A small servo's motor drives its gear train through this pinion, at up to 11,300 rpm and with 0.0145 N·m at stall, in grease. Measured from the motor's front face, the 1.5 mm shaft ends at 4.4 mm and has a straight knurl, 1.59 mm over its crests, from 2.45 to 4.25 mm; the mating aluminium wheel has 45 teeth of module 0.3 with a profile shift of −0.4, stands 8.25 mm away at 3.15 to 4.25 mm, and must turn 4.5 times slower. The pinion has to stay between the motor's pilot at 1.6 mm and a ceiling at 4.8 mm, inside a 4.3 mm hole, and 50,000 a year are needed.

A ratio of 4.5 to a 45-tooth wheel fixes ten teeth. Cut without shift, they would be undercut, and only 0.38 mm would remain between tooth root and shaft. A profile shift of +0.4 removes nearly all the undercut, raises that wall to (2.49 − 1.5) / 2 = 0.5 mm, and balances the wheel's −0.4 at 8.25 mm centres.

The thin wall also decides the steel. The knurl is 0.09 mm larger than the bore and stretches the hub as it goes on, which could split a hard case. I take 42CrMo4, hobbed from turned rod and tempered to about 32 HRC, so that it stays tough right through.

The pinion is 2.2 mm long and ends level with the shaft. It covers the whole knurl and the wheel's full 1.1 mm face. A 0.3 mm lead-in at the lower end guides it onto the shaft. Over the tips it measures 3.84 mm, which clears the hole.

The model, in FreeCAD:

```python
"""Motor pinion. Its underside lies on z = 0, 2.2 mm above the motor's front face.

The gear's own z, 26.2, is the height of that underside in the servo's case; it is not used here.
"""

import math
import FreeCAD as App
import Part
from FreeCAD import Vector


class Gear:
    def __init__(self, teeth, module, shift, thinning, face, z):
        self.teeth = teeth
        self.module = module
        self.shift = shift
        self.thinning = thinning
        self.face = face
        self.z = z


LEAD_IN = 0.3
PRESSURE_ANGLE = 20
MOTOR_PINION = Gear(10, 0.3, 0.4, 0.005, 2.2, 26.2)
MOTOR_SHAFT_D = 1.5


def tip_d(gear):
    return gear.module * (gear.teeth + 2 + 2 * gear.shift)


def root_d(gear):
    return gear.module * (gear.teeth - 2.5 + 2 * gear.shift)


def polar(r, angle):
    return Vector(r * math.cos(angle), r * math.sin(angle), 0)


def spline(points):
    curve = Part.BSplineCurve()
    curve.interpolate(points)
    return curve.toShape()


def teeth(gear):
    """The outline of a spur gear, with one tooth on +x."""
    angle = math.radians(PRESSURE_ANGLE)
    tip, root, base = tip_d(gear) / 2, root_d(gear) / 2, gear.module * gear.teeth / 2 * math.cos(angle)
    thick = gear.module * (math.pi / 2 + 2 * gear.shift * math.tan(angle)) - gear.thinning
    involute = lambda a: math.tan(a) - a
    half = lambda r: thick / (gear.module * gear.teeth) + involute(angle) - involute(math.acos(min(base / r, 1)))
    foot = root + 0.25 * gear.module  # the root is rounded below this
    radii = [foot + (tip - foot) * k / 4 for k in range(5)]
    pitch = 2 * math.pi / gear.teeth
    edges = []
    for k in range(gear.teeth):
        mid = k * pitch
        edges.append(spline([polar(r, mid - half(r)) for r in radii]))
        edges.append(Part.Arc(*[polar(tip, mid + a) for a in (-half(tip), 0, half(tip))]).toShape())
        edges.append(spline([polar(r, mid + half(r)) for r in reversed(radii)]))
        edges.append(Part.Arc(polar(foot, mid + half(foot)), polar(root, mid + pitch / 2), polar(foot, mid + pitch - half(foot))).toShape())
    return Part.Face(Part.Wire(edges))


def turned(*points):
    """The half section of a turned shape, from (diameter, z) points."""
    corners = [Vector(d / 2, 0, z) for d, z in points]
    return Part.Face(Part.makePolygon(corners + corners[:1]))


def bore(d, mouth, end, lead=LEAD_IN):
    """The half section of a bore with a lead-in at its mouth."""
    return turned((0, mouth), (d + 2 * lead, mouth), (d, mouth + math.copysign(lead, end - mouth)), (d, end), (0, end))


def sink(body, section):
    """Cuts a round hole of that half section about an upright axis."""
    return body.cut(section.revolve(Vector(0, 0, 0), Vector(0, 0, 1), 360))


pinion = teeth(MOTOR_PINION).extrude(Vector(0, 0, MOTOR_PINION.face))
pinion = sink(pinion, bore(MOTOR_SHAFT_D, 0, MOTOR_PINION.face))

result = pinion
Part.show(result)
```
